Two dials set the pulse rate and pulse length of a vibration feeder, and the operator needs a scale to find a setting again. The scale plate lies on the control box's lid. Positions are in mm from the lid's middle.

- Potentiometers with M7 bushes stand at (±22, −6.5), a switch with an M6 bush at (−22, 15). Their nuts, 2 mm thick, clamp the plate.
- The M7 bushes rise 4.1 above the lid.
- Each dial has a skirt 16 across, with its underside 3.1 above the lid, and turns 300°, with its mid-position towards +x.
- The plate must cover a 4.8 square opening at (0, −11) and two 3.4 holes at (−29.8, −6.5) and (14.2, −6.5).
- Lid: 102 × 60. Its two screws, with countersinks 5.2 across, at (−41, −23.5) and (41, 23.5), must stay free.
- Marks must outlast fingers and isopropanol.

Yearly need: 1,000.

Printed marks could wear off under fingers and solvent, so I engrave them in aluminium. One laser can cut the outline and holes and engrave the scales, with no tool to pay for.

The sheet is 0.61 mm thick. The bushes rise 4.1 mm and the nuts need 2, which would leave 2.1 mm for the plate, but the nuts must also stay below the dials, 3.1 mm above the lid, so the plate must be thinner than 1.1 mm. This sheet leaves 0.49 mm between nut and dial. Marks 0.3 mm deep still leave half the thickness below them.

Each scale has 11 marks, 30° apart, which spans the dial's 300°. They run from 9 to 11.3 mm from the axis, so they begin 1 mm outside the skirt and stay visible.

At 71 × 54 mm the plate keeps 2.2 mm beyond the outermost mark and ends 2.9 mm short of the lid screws' countersinks, so the lid opens without removing it. It also covers the three openings. The bush holes have 0.3 mm of play, and the three nuts hold the plate without screws or glue of its own.

The model, in build123d:

```python
"""Dial plate."""

from build123d import *

DIALS, SWITCH_AT = [(-22, -6.5), (22, -6.5)], (-22, 15)
POT_THREAD = 7
SWITCH_THREAD = 6
PANEL_PLAY = 0.3
PLATE_L, PLATE_W, PLATE_T, TICKS, TICK_FROM, TICK_TO, DIAL_SWEEP = 71, 54, 0.61, 11, 9, 11.3, 300


def panel_holes():
    with Locations(*DIALS):
        Hole((POT_THREAD + PANEL_PLAY) / 2)
    with Locations(SWITCH_AT):
        Hole((SWITCH_THREAD + PANEL_PLAY) / 2)


def ticks():
    return [Location(dial, DIAL_SWEEP * (i / (TICKS - 1) - 0.5)) for dial in DIALS for i in range(TICKS)]


with BuildPart() as plate:
    with BuildSketch():
        RectangleRounded(PLATE_L, PLATE_W, 1)
    extrude(amount=PLATE_T)
    panel_holes()
    with BuildSketch(Plane.XY.offset(PLATE_T)), Locations(*ticks()), Locations((TICK_FROM, 0)):
        Rectangle(TICK_TO - TICK_FROM, 0.2, align=(Align.MIN, Align.CENTER))
    extrude(amount=-0.3, mode=Mode.SUBTRACT)

result = plate.part
```
